A toy dog shuffles forward on four feet, and each foot needs a wheel that rolls forward but locks when dragged backward.
- Axis 4 mm above the floor, on a steel pin 2 mm thick and 8 mm long, grooved in its middle. The wheel must be fast on it.
- The pin floats 0.8 mm along the foot; dragging moves it forward.
- The room in the foot is 4.6 mm wide and 9 mm across.
- A fixed tooth stands on each side, from 1.4 mm off the middle outward. Its tip is 3.7 mm from the axis at the rear of the float, ahead and 30° up.
- Smooth table; it must grip and not mark.
- Load: under 1 N walking, 55 N when a child leans on the dog.
- 400,000 a year.

Grip and locking are split across the width. The middle is a smooth tread, 8 mm across and 2.2 mm wide, which passes between the two fixed teeth. On each side is a ratchet ring, 6.8 mm across, which stays 0.6 mm clear of the floor.

Rolling forward, the rings pass the fixed teeth with 0.3 mm to spare. When the pin floats forward, they run onto them and lock. Twenty ratchet teeth, 0.6 mm deep, stand 18° apart, which is 1.3 mm of travel at the tread. The pin has to roll forward first: the rings reach the fixed teeth after 0.35 mm of float, which on the pin's 1 mm radius is 20° of turn. With the wait for the next tooth, the foot slips back about 2 to 4 mm before it locks.

TPU grips a smooth table and is tough enough for the small teeth. The wheel is 4 mm wide overall, so it turns freely in its room. The bore is 1.9 mm on a 2 mm pin, so it squeezes the pin and its groove. The mould parts at the edge of the tread, and each half forms one ring.

The model, in build123d:

```python
"""Roller."""

from math import cos, radians, sin
from build123d import *

ROLLER_D, TREAD_W, ROLLER_W, RATCHET_D = 8, 2.2, 4, 6.8  # a smooth tread between two ratchet rings
ROLLER_TEETH = 20
ROLLER_TOOTH = 0.6
ROLLER_PIN_D = 2
TIGHT = 0.02  # the bore is five times this smaller than the pin


def polar(at, radius, angle):
    return at[0] + radius * cos(radians(angle)), at[1] + radius * sin(radians(angle))


pitch, tip = 360 / ROLLER_TEETH, RATCHET_D / 2
tooth = [(tip, 0), (tip, 0.25), (tip - ROLLER_TOOTH, 0.8), (tip - ROLLER_TOOTH, 0.95)]  # radius, share of the pitch
with BuildPart() as roller:
    with BuildSketch():
        Polygon(*[polar((0, 0), r, (k + share) * pitch) for k in range(ROLLER_TEETH) for r, share in tooth], align=None)
    extrude(amount=ROLLER_W / 2, both=True)
    Cylinder(ROLLER_D / 2, TREAD_W)
    Cylinder((ROLLER_PIN_D - 5 * TIGHT) / 2, ROLLER_W, mode=Mode.SUBTRACT)

result = roller.part
```
